The moving jaw of a sprung phone clamp is a cap that closes against the end wall of the clamp's body, which is 33.6 mm high and 10 deep. With x outward from that wall, y from the clamp's back and z from its middle, two 3.5 mm steel rods with knurled tips must be held fast at y 5.05, z ±10.5 from x 0.8 to 5.2, guide noses 5.8 across stand 0.7 out of the wall round them, and a separate face piece closes the jaw toward the phone with 2 mm pegs, 3 long, at y 13.5, z ±10.5. The springs pull with up to 19 N in all while the phone pushes back at y 13.2; 30,000 a year.

Phone force and rod pull are 8 mm apart, so the jaw is bent by 19 N × 8.15 mm = 155 N mm. A hollow PC-ABS cap with 1.8 mm walls and five ribs is stiff enough for that, and the material stands the press fit of the rods, because only the crests of their knurl bite into it. A smooth rod would stretch the hole by 0.09 / 3.41 = 2.6 %, too much for PC-ABS to bear for long.

Everything is drawn along the rods: outside, ribs, bosses and holes. The mould needs no slide, because the part that hooks over the phone belongs to the separate face.

The rod holes are 3.41 mm for a 3.5 mm rod and 4.4 mm deep, of which the lead-in and the rod's chamfer leave 3.75 mm to grip. The wall at the outside is 1.3 mm behind a hole's middle, but only 0.9 mm at its edge toward the clamp's back, where the cap's corner is rounded. The springs pull the rods away from this thin spot. Round each hole a shallow recess, 0.8 mm deep, swallows the guide nose so that the cap shuts flat. Peg holes are 2.1 mm across and 4 deep, with room for adhesive. The cap is 6.5 mm thick and stands 0.3 mm proud of the clamp's back, which hides a small mismatch.

The part in build123d (millimetres):

```python
"""Jaw. The origin is the middle of the clamp's back: the end wall's face lies at x = -28.5 and outward is -x. y and z are those of the brief."""

from math import radians, tan
from build123d import *

RIB = 1.2
FINE_DRAFT = 0.6  # degrees, on the outside, ribs, bosses and peg holes
PRESS = 0.09  # a rod hole is so much smaller than the knurl of the rod in it
CLAMP_H = 33.6
CLAMP_T = 10.0
CLAMP_EDGE = 2.4
HORN_H, HORN_Y, HORN_RAMP_Y, HOOK_Y, HOOK = 37.0, 28.0, 16.0, 20.0, 4.5
SCOOP_Y, SCOOP_W = 18.3, 18.0
HOUSING_END, END_WALL, JAW_PROUD, JAW_OUT, JAW_CORNER = -26.5, 2.0, 0.3, -35.0, 5.5
JAW_X = HOUSING_END - END_WALL
JAW_LIP = JAW_X + 1.5
PEG_Y, PEG_D, PEG_L = 13.5, 2.0, 3.0
CLAMP_FLOOR = 1.6
CLAMP_WALL = 1.8
COVER_T = 1.5
COVER_Y = CLAMP_T - COVER_T
ROD_Y = (CLAMP_FLOOR + COVER_Y) / 2
ROD_Z = 10.5
ROD_D = 3.5
ROD_GRIP = 4.4
NOSE_D, NOSE_L = 5.8, 0.7  # the end wall's guide noses reach into the jaw
ROD_SEAT_X = JAW_X - NOSE_L - 0.1
UP = (Align.CENTER, Align.CENTER, Align.MIN)
CUT = Mode.SUBTRACT


def lean(height, angle=FINE_DRAFT):
    return height * tan(radians(angle))


def outline(corners):
    """A face through corners (x, y) or (x, y, radius)."""
    with BuildSketch() as sketch:
        Polygon(*[c[:2] for c in corners], align=None)
        for x, y, radius in (c for c in corners if len(c) == 3):
            fillet(sketch.vertices().sort_by_distance((x, y, 0))[0], radius)
    face = sketch.sketch.face()
    return face if face.normal_at().Z > 0 else -face


def posts(places, d, start, end, mode=Mode.ADD, angle=FINE_DRAFT):
    """Drafted round posts or holes along z: d across at start, narrower at end."""
    height = abs(end - start)
    with Locations(*[(x, y, start) for x, y in places]):
        Cone(d / 2, d / 2 - lean(height, angle), height, rotation=(0 if end > start else 180, 0, 0), align=UP, mode=mode)


def drafted(face, plane, amount, angle=FINE_DRAFT):
    """A prism from a face laid on plane, narrowing as it leaves the plane."""
    prism = Solid.extrude(face, (0, 0, abs(amount)))
    prism = prism.draft(prism.faces().sort_by(Axis.Z)[1:-1], Plane.XY, angle)
    return plane.location * (prism if amount > 0 else prism.mirror(Plane.XY))


def rect(x0, x1, y0, y1, radius=0):
    return outline([(x, y, radius) if radius else (x, y) for x, y in ((x0, y0), (x1, y0), (x1, y1), (x0, y1))])


def sharp_edges(part):
    """Edges at which the faces meet at more than 20 degrees."""
    normals = {}
    for face in part.faces():
        for edge in face.edges():
            normals.setdefault(edge, []).append(face.normal_at(edge @ 0.5))
    return [edge for edge, pair in normals.items() if len(pair) == 2 and pair[0].get_angle(pair[1]) > 20]


def side_view(half):
    """A face on the yz plane from its upper half."""
    return outline([*half, *((c[0], -c[1], *c[2:]) for c in reversed(half))])


def horns(inset=0.0):
    """Upper half of a jaw's side view from its ramp on: a horn, and the scoop beside it."""
    return [(HORN_RAMP_Y, HORN_H / 2 - inset, 12), (HORN_Y - inset, HORN_H / 2 - 0.2 - inset, 3.5 - inset),
            (HORN_Y - inset, SCOOP_W / 2 + 1 + inset, 3.5 - inset), (SCOOP_Y - inset, SCOOP_W / 2 - 1 + inset, 5 + inset)]


def outer_edges(part, open_x):
    """The sharp edges of a jaw's blank, but for those of its open end at x."""
    return [e for e in sharp_edges(part) if abs(e.center().X - open_x) > 0.3]


JAW_START = JAW_LIP + HOOK


def jaw_side(inset):
    return side_view([(-2, CLAMP_H / 2 + 0.2 - inset), (CLAMP_T, CLAMP_H / 2 + 0.4 - inset, 12), *horns(inset)])


def jaw_plan(inset, tip):
    return outline([(JAW_START, inset - JAW_PROUD - 0.05), (JAW_OUT + inset, inset - JAW_PROUD + 0.1, JAW_CORNER - inset),
                    (JAW_OUT + inset, HOOK_Y - 1 - inset / 2, 9 - inset), *tip])


def jaw_blank():
    """The outside that the jaw and its face share."""
    with BuildPart() as part:
        add(drafted(jaw_side(0), Plane.YZ.offset(JAW_START + 1), JAW_OUT - JAW_START - 2))
        extrude(jaw_plan(0, [(JAW_LIP + 2.5, HORN_Y + 3), (JAW_START, HORN_Y + 3)]), HORN_H, both=True, mode=Mode.INTERSECT)
        fillet(outer_edges(part.part, JAW_START), CLAMP_EDGE)
    return part.part


def on_jaw(x, y):
    """The two places in line with the rods, with z toward the phone."""
    return [Location((x, y, z), (0, 90, 0)) for z in (ROD_Z, -ROD_Z)]


depth = JAW_X - JAW_OUT
with BuildPart() as room:  # cored from the inner side, with ribs and with bosses for rods and pegs
    add(drafted(jaw_side(CLAMP_WALL), Plane.YZ.offset(JAW_START), JAW_OUT - JAW_START))
    extrude(jaw_plan(CLAMP_WALL, [(JAW_OUT + 5, HOOK_Y + 2.5), (JAW_START, HOOK_Y + 2.7)]), HORN_H, both=True, mode=Mode.INTERSECT)
    for z in (0, ROD_Z / 2, -ROD_Z / 2, ROD_Z, -ROD_Z):
        add(drafted(rect(-2, HORN_RAMP_Y + 3, z - RIB / 2, z + RIB / 2), Plane.YZ.offset(JAW_OUT), depth), mode=CUT)
    for y, d in ((ROD_Y, 7.6), (PEG_Y, PEG_D + 2.4)):
        with Locations(*on_jaw(JAW_OUT, y)):
            posts([(0, 0)], d, 0, depth, CUT)
with BuildPart() as part:
    add(jaw_blank())
    split(bisect_by=Plane.YZ.offset(JAW_X), keep=Keep.BOTTOM)
    add(room.part, mode=CUT)
    with Locations(*on_jaw(JAW_X, ROD_Y)):
        posts([(0, 0)], NOSE_D + 0.3, 0, ROD_SEAT_X - JAW_X, CUT, 10)
    with Locations(*on_jaw(ROD_SEAT_X, ROD_Y)):
        CounterSinkHole((ROD_D - PRESS) / 2, ROD_D / 2 + 0.2, ROD_GRIP, 90)
    with Locations(*on_jaw(JAW_X, PEG_Y)):
        posts([(0, 0)], PEG_D + 0.1, 0, -PEG_L - 1, CUT)

result = part.part
```
